Needed: the small half of a double gear in a steering servo, 3,000 a year. It turns on a fixed pin, is driven by a wheel fixed on its foot and drives the next wheel. Heights are in mm from the foot.

- Pin: hardened, 2.0 diameter, greased.
- Foot: runs on a steel flange. A shim and another gear lie on the top end, at height 3.0.
- Wheel on the foot: 0 to 1.0 high, its hole made to suit this part. It must not slip at 0.13 N m, and must sit square.
- Driven wheel: 50 teeth, module 0.3, 20 degrees, profile shift -0.4, axis 9.15 away, face from 1.3 to 2.8.
- Speed: up to 8,300 rpm, both ways.

At module 0.3 and 9.15 mm between axes, a 50-tooth wheel pairs with 11 teeth. A shift of +0.4 balances the wheel's -0.4 and keeps the tooth feet from being undercut.

The bore is 2.03 mm, for a greased running fit. Only 0.38 mm of steel is left under the tooth roots, so a separate bearing bush has no room and the gear runs straight on the pin. So small a bore is costly to grind, so it is reamed to 2.01 mm before case-hardening and honed to 2.03 mm after it: hardening can shift the bore by about 0.01 mm, a third of its play on the pin, and leaves it rough. The part is turned and hobbed from 16MnCr5. The teeth carry 0.13/0.00165 = 79 N.

The teeth run the full 3 mm length. Over the first 1 mm their tips are turned down by 0.15 mm. The driving wheel slides onto these teeth, which carry the torque, and stops square against the shoulder that remains. A 0.3 mm chamfer starts it straight.

The part in FreeCAD (millimetres):

```python
"""Gear 1 pinion."""

import math
import FreeCAD as App
import Part
from FreeCAD import Vector

LEAD_IN, SEAT_LEAD = 0.15, 0.3  # chamfers: of small bores and tapped holes; of bearing seats and press fits
STAGE_2 = (0.3, 11, 50, 0.4, -0.4)
PINION_1 = (STAGE_2[0], STAGE_2[1], STAGE_2[3])
PRESSURE_ANGLE, BACKLASH = 20, 0.02  # taken off every tooth: a mesh has 0.04, the first 0.06, and the output 0.4 degrees
SEAT_STEP = 0.15  # a pinion's tips are turned down by this where its wheel sits, which leaves a shoulder
TOOTH_EDGE = 0.1
RUNNING_PLAY = 0.03
PIN_D = 2
PINION_BORE = PIN_D + RUNNING_PLAY
WHEEL_1_T = 1
PINION_1_L = 3


def pitch_r(gear):
    return gear[0] * gear[1] / 2


def tip_r(gear):
    return pitch_r(gear) + gear[0] * (1 + gear[2])


def root_r(gear):
    return tip_r(gear) - 2.25 * gear[0]


def seat_r(gear):
    return tip_r(gear) - SEAT_STEP


def half_tooth(gear, r):
    """Half the angle that an involute tooth spans at radius r."""
    module, teeth, shift = gear
    a = math.radians(PRESSURE_ANGLE)
    b = math.acos(min(pitch_r(gear) * math.cos(a) / r, 1))
    thickness = module * (math.pi / 2 + 2 * shift * math.tan(a)) - BACKLASH
    return thickness / (module * teeth) + math.tan(a) - a - math.tan(b) + b


def polar(r, a):
    return Vector(r * math.cos(a), r * math.sin(a), 0)


def toothed(gear):
    """A spur gear's outline, with a tooth on +x."""
    root, tip, step = root_r(gear), tip_r(gear), math.tau / gear[1]
    foot = max(root, pitch_r(gear) * math.cos(math.radians(PRESSURE_ANGLE)))
    flank = [(r, half_tooth(gear, r)) for r in (foot, (foot + tip) / 2, tip)]
    foot_a, tip_a = flank[0][1], flank[2][1]
    edges = []
    for k in range(gear[1]):
        mid = k * step
        rising = [polar(r, mid - half) for r, half in flank]
        falling = [polar(r, mid + half) for r, half in reversed(flank)]
        if foot > root:
            edges.append(Part.LineSegment(polar(root, mid - foot_a), rising[0]).toShape())
        edges.append(Part.Arc(*rising).toShape())
        edges.append(Part.Arc(*[polar(tip, mid + side * tip_a) for side in (-1, 0, 1)]).toShape())
        edges.append(Part.Arc(*falling).toShape())
        if foot > root:
            edges.append(Part.LineSegment(falling[-1], polar(root, mid + foot_a)).toShape())
        edges.append(Part.Arc(*[polar(root, mid + a) for a in (foot_a, step / 2, step - foot_a)]).toShape())
    return Part.Face(Part.Wire(edges))


def turned(points):
    """A half section (radius, height) turned about z, with its seam on -x, between two teeth."""
    section = [Vector(-r, 0, z) for r, z in points]
    face = Part.Face(Part.makePolygon(section + section[:1]))
    return face.revolve(Vector(0, 0, 0), Vector(0, 0, 1), 360)


def pinion_profile(gear, length, seat, bore):
    """Half section of a pinion's blank, from the end that carries the wheel."""
    e, tip, low = TOOTH_EDGE, tip_r(gear), seat_r(gear)
    over = tip + 0.01  # clear of the tooth tips
    return [
        (bore / 2 + LEAD_IN, 0),
        (low - SEAT_LEAD, 0),
        (low, SEAT_LEAD),
        (low, seat),
        (over, seat),
        (over, length - e),
        (tip - e, length),
        (bore / 2, length),
        (bore / 2, LEAD_IN),
    ]


gear = PINION_1
length = PINION_1_L
seat = WHEEL_1_T
bore = PINION_BORE

blank = turned(pinion_profile(gear, length, seat, bore))
teeth = toothed(gear).extrude(Vector(0, 0, length))

result = teeth.common(blank).removeSplitter()
Part.show(result)
```
